- Fixes one end of a landing skid under a corner of a drone's frame.
- Datum: corner centre on the frame's flat underside, x outboard along the leg.
- The leg is a 25 mm aluminium tube with a 2 mm wall. Its axis runs along x, 16 mm below the frame, and it is straight from x = -28 to 33.
- Above the 2 mm plate is a metal block, 60 mm square, with M5 threads at x = ±20, y = ±24.
- Hard landing: 350 N upward at a foot 169 mm outboard and 60 mm to one side. The skid's other end is held in the same manner, which helps to keep the tube from turning.
- A bent skid must come off without disturbing the frame.
- Mud, spray and stubble.
- 800 a year, four to an aircraft.

The foot's lever arm tips the saddle about its outboard edge. With 52 mm of length that edge is 26 mm out, and the two inboard screws share 350 × 143 / 46 = 1.1 kN, which is light work for M5. The same 52 mm stay on the tube's straight part.

To outlive a bent skid, the saddle grips the tube instead of being bonded to it. The 25.2 mm bore has a 2.9 mm wall, and is opened by a 1.5 mm slit through an ear on one side. Two M4 screws close the slit, with clearance below it and thread above. The four M5 screws seat under a 6 mm flange as wide as the block; on the ear's side their heads go up through 9.5 mm counterbores. The skid's two ends point different ways, so it comes off with both its saddles, which then go onto the new one.

Ring, flange and ear form one constant section, so at 800 a year I extrude it in 6061-T6, saw it, and mill only slit and holes.

The model, in CadQuery:

```python
"""Leg saddle."""

import math

import cadquery as cq

SLIT = 1.5
BLOCK_W = 60
BLOCK_SCREWS = [(x, y) for x in (-20, 20) for y in (-24, 24)]
SKID_D = 25
SADDLE_L, SADDLE_DROP, SADDLE_WALL, SADDLE_BORE = 52, 16, 3, 25.2
SADDLE_FLANGE, SADDLE_EAR, SADDLE_SCREWS, HEAD_BORE = 6, 8, [(-7, 20), (7, 20)], 9.5


def saddle_body():
    """About the leg tube's axis: a ring under a flange that lies solid on the plate, with an ear for the clamp screws on one side."""
    half, under, ring = BLOCK_W / 2, SADDLE_DROP - SADDLE_FLANGE, SKID_D / 2 + SADDLE_WALL
    return (
        cq.Workplane("YZ")
        .moveTo(math.sqrt(ring**2 - SADDLE_EAR**2), -SADDLE_EAR)
        .lineTo(half, -SADDLE_EAR)
        .lineTo(half, SADDLE_DROP)
        .lineTo(-half, SADDLE_DROP)
        .lineTo(-half, under)
        .lineTo(-ring, under)
        .lineTo(-ring, 0)
        .threePointArc((0, -ring), (math.sqrt(ring**2 - SADDLE_EAR**2), -SADDLE_EAR))
        .close()
        .moveTo(0, 0)
        .circle(SADDLE_BORE / 2)
        .extrude(SADDLE_L / 2, both=True)
        .edges(cq.selectors.NearestToPointSelector((0, -ring, under)))
        .fillet(3)
        .edges(cq.selectors.NearestToPointSelector((0, half, -SADDLE_EAR)))
        .fillet(2)
        .edges("|X and (>Z or <Y)")
        .fillet(1)
    )


slit = cq.Workplane("XY").box(2 * SADDLE_L, BLOCK_W, SLIT, centered=(True, False, True))
underside = cq.Plane(origin=(0, 0, -SADDLE_EAR), xDir=(1, 0, 0), normal=(0, 0, -1))
clearance = (
    cq.Workplane("XY", origin=(0, 0, -SADDLE_EAR))
    .pushPoints(SADDLE_SCREWS)
    .circle(4.5 / 2)
    .extrude(SADDLE_EAR)
)
thread = cq.Workplane("XY").pushPoints(SADDLE_SCREWS).circle(4 / 2).extrude(SADDLE_DROP)

saddle = (
    saddle_body()
    .cut(slit)
    .copyWorkplane(cq.Workplane(underside))
    .pushPoints(BLOCK_SCREWS)
    .cboreHole(5.5, HEAD_BORE, SADDLE_EAR + SADDLE_DROP - SADDLE_FLANGE)
    .cut(clearance)
    .cut(thread)
)

result = saddle
```
